We need the plain bearing for a sprung ankle joint on a leg exoskeleton. A steel pin of 15.92 mm turns in it by about 14° in each stride, and by 40° at most. The bearing sits in an aluminium block 30 mm wide with a 19 mm bore, and must also keep that block from rubbing on the foot bracket, whose face is 2 mm away. The pin is loaded with up to 750 N across it, plus 17 N m of tilt because the foot hangs to one side. It works indoors, near the floor, and nobody will oil it often. The yearly number is 200.

Slow swinging under a modest load suits a plain bush. Spread over 16 × 30 mm, 750 N is 1.6 MPa; the tilt adds 17,000 / (16 × 30² / 6) = 7.1 MPa at the ends. Phosphor bronze takes 9 MPa easily and tolerates scarce oil. I use the block's full 30 mm, because the tilt pressure falls with the square of the length.

The bush is turned from bar in one piece with its flange. The flange is 22 mm across and 1.9 mm thick, which leaves 0.1 mm of side play in the 2 mm gap and puts bronze between the two aluminium parts.

The outside is 19.04 mm, a press fit of 0.04 mm. The bore is 16 mm, so the pin has 0.08 mm of clearance before pressing closes it a little. A 0.5 mm chamfer outside starts the press, and the far end of the bore has one of 0.3 mm.

CAD program (build123d, mm):

```python
"""Ankle bush."""

from build123d import *

LEAD_IN = 0.5
ANKLE_W = 30
PIVOT_D = 16
ANKLE_BUSH_D = 19
ANKLE_WASHER = 2


def outline(plane, points):
    """A closed sketch through (u, v) corners; a third number rounds that corner."""
    if sum(a[0] * b[1] - a[1] * b[0] for a, b in zip(points, points[1:] + points[:1])) < 0:
        points = points[::-1]
    with BuildSketch(plane) as sketch:
        Polygon(*[p[:2] for p in points], align=None)
        for u, v, r in (p for p in points if len(p) == 3):
            fillet(sketch.vertices().sort_by_distance((u, v, 0))[0], r)
    return sketch.sketch


bore = PIVOT_D
seat = ANKLE_BUSH_D + 0.04
length = ANKLE_W
flange = ANKLE_BUSH_D + 3
flange_t = ANKLE_WASHER - 0.1

b, s, f, c = bore / 2, seat / 2, flange / 2, 0.3
with BuildPart() as part:
    revolve(outline(Plane.XZ, [(b + c, -length), (s - LEAD_IN, -length), (s, LEAD_IN - length), (s, 0), (f, 0), (f, flange_t), (b, flange_t), (b, c - length)]), Axis.Z)

result = part.part
```
